This is the rigid part of a robot car's driven wheel; the rubber tyre already exists. Datum: the outer face of a 5 mm collar on the axle, which the hub pushes into place.

- Axle: 2 mm steel, knurled to 2.12 mm, ending 6.6 mm beyond the datum. It must stop the hub there, and children shouldn't meet its end.
- Tyre: 30 mm over its tread, 8.5 wide, starting at the datum. Unstretched, its seat measures 22.5 mm, with a groove 3 mm wide and 0.6 deep round the middle. It must not walk off.
- Load: 27 N on the wheel and 20 mN m through it.
- Room: 8.5 mm outward from the datum, which keeps the car 98 mm wide.
- It is the most visible moving part, so it should look like a car wheel.
- 40,000 a year.

A blind bore answers two lines of the brief. It is 6.6 mm deep, so the axle bottoms when the hub is in place, and its end stays covered by 1.6 mm of plastic. At 1.96 mm it grips the knurls.

The tyre seat is 23 mm across, which stretches the rubber by 0.5 mm. A rib, 3 mm wide and 0.6 high, fills the tyre's groove and stops it walking sideways.

HDPE is tough, and gives enough for a child to press the hub on. It is injection moulded, with a 1.2 mm rim wall to keep the section thin. The mould parts at the rib's upper edge, and the faces of rim and boss taper 1° away from it. The sides of the spokes and of their grooves are drawn straight, and need the same 1° before the mould is cut.

Five spokes join rim and boss near the outer face. Each is 3.6 mm wide, with a 1.2 mm groove along it so that it reads as a double spoke. They sit 0.3 mm below the rim's edge, which keeps them from scuffing.

The model, in FreeCAD:

```python
"""Wheel hub."""

from math import radians, tan
import FreeCAD as App
import Part
from FreeCAD import Vector

PLY = 2.5
PRESS_BORE = 1.96  # in mouldings, on straight knurls that stand out to 2.12
BORE_LEAD = 0.3
END_PLAY = 0.25
AXLE_L = 42
COLLAR_L = 4.5
BOSS_D = 5
DRAFT = tan(radians(1))
MOTOR_D = 20.1
MOTOR_PLAY = 0.2
MOTOR_X = 22.5
FRAME_GAP = MOTOR_D + MOTOR_PLAY
FRAME_IN = MOTOR_X - FRAME_GAP / 2 - PLY
WIDTH = 98
WHEEL_W = 8.5
HUB_D, RIM_WALL = 23, 1.2
RIB_W, RIB_H = 3, 0.6  # keeps the tyre on
SPOKES, SPOKE_W, SPOKE_GROOVE, SPOKE_SUNK = 5, 3.6, 1.2, 0.3
HUB_X = WIDTH / 2 - WHEEL_W
AXLE_X = FRAME_IN - END_PLAY - COLLAR_L  # the axle's inner end; this and HUB_X count from the car's middle
HUB_BORE_L = AXLE_X + AXLE_L - HUB_X  # the axle bottoms in it


def press_bore(low, high, d=PRESS_BORE):
    """The half section of a bore that grips a shaft, with a lead-in at each end, from the top down."""
    r = d / 2
    return [(r + BORE_LEAD, high), (r, high - BORE_LEAD), (r, low + BORE_LEAD), (r + BORE_LEAD, low)]


RIB_LOW, RIB_HIGH = (WHEEL_W - RIB_W) / 2, (WHEEL_W + RIB_W) / 2  # the hub parts at the rib's upper edge


def rim_outline(less=0):
    """The half section of the face that the tyre sits on, from the wheel's inner side to its outer."""
    r = HUB_D / 2 - less
    return [(r - DRAFT * RIB_LOW, 0), (r, RIB_LOW), (r + RIB_H - DRAFT * RIB_W, RIB_LOW), (r + RIB_H, RIB_HIGH), (r, RIB_HIGH), (r - DRAFT * RIB_LOW, WHEEL_W)]


def turned(points):
    """The solid that a half section of (radius, height) points makes around the Z axis."""
    wire = Part.makePolygon([Vector(r, 0, z) for r, z in points + points[:1]])
    return Part.Face(wire).revolve(Vector(0, 0, 0), Vector(0, 0, 1), 360)


def around(shape):
    """A copy of the shape for each spoke."""
    return [shape.rotated(Vector(0, 0, 0), Vector(0, 0, 1), i * 360 / SPOKES) for i in range(SPOKES)]


inside, top = HUB_D / 2 - RIM_WALL, WHEEL_W - SPOKE_SUNK
rim = turned(rim_outline() + [(inside + DRAFT * RIB_LOW, WHEEL_W), (inside, RIB_HIGH), (inside + DRAFT * RIB_HIGH, 0)])
boss = turned([(0, 0), (BOSS_D / 2 - DRAFT * RIB_HIGH, 0), (BOSS_D / 2, RIB_HIGH), (0, RIB_HIGH)])
spoke = Part.makeBox(inside + RIM_WALL / 3, SPOKE_W, top - RIB_HIGH, Vector(0, -SPOKE_W / 2, RIB_HIGH))
hub = rim.multiFuse([boss] + around(spoke)).removeSplitter()

# a groove makes each spoke a double one
middle, length, r = (inside + BOSS_D / 2) / 2 - SPOKE_SUNK, inside - BOSS_D / 2, SPOKE_GROOVE / 2
x1, x2 = middle - length / 2 + r, middle + length / 2 - r
slot = Part.Wire([
    Part.LineSegment(Vector(x1, -r, top), Vector(x2, -r, top)).toShape(),
    Part.Arc(Vector(x2, -r, top), Vector(x2 + r, 0, top), Vector(x2, r, top)).toShape(),
    Part.LineSegment(Vector(x2, r, top), Vector(x1, r, top)).toShape(),
    Part.Arc(Vector(x1, r, top), Vector(x1 - r, 0, top), Vector(x1, -r, top)).toShape(),
])
groove = Part.Face(slot).extrude(Vector(0, 0, -SPOKE_GROOVE))
for g in around(groove):
    hub = hub.cut(g)

bore = turned([(0, 0), (0, HUB_BORE_L), (PRESS_BORE / 2, HUB_BORE_L)] + press_bore(0, HUB_BORE_L)[2:])
hub = hub.cut(bore).removeSplitter()

result = hub
Part.show(result)
```
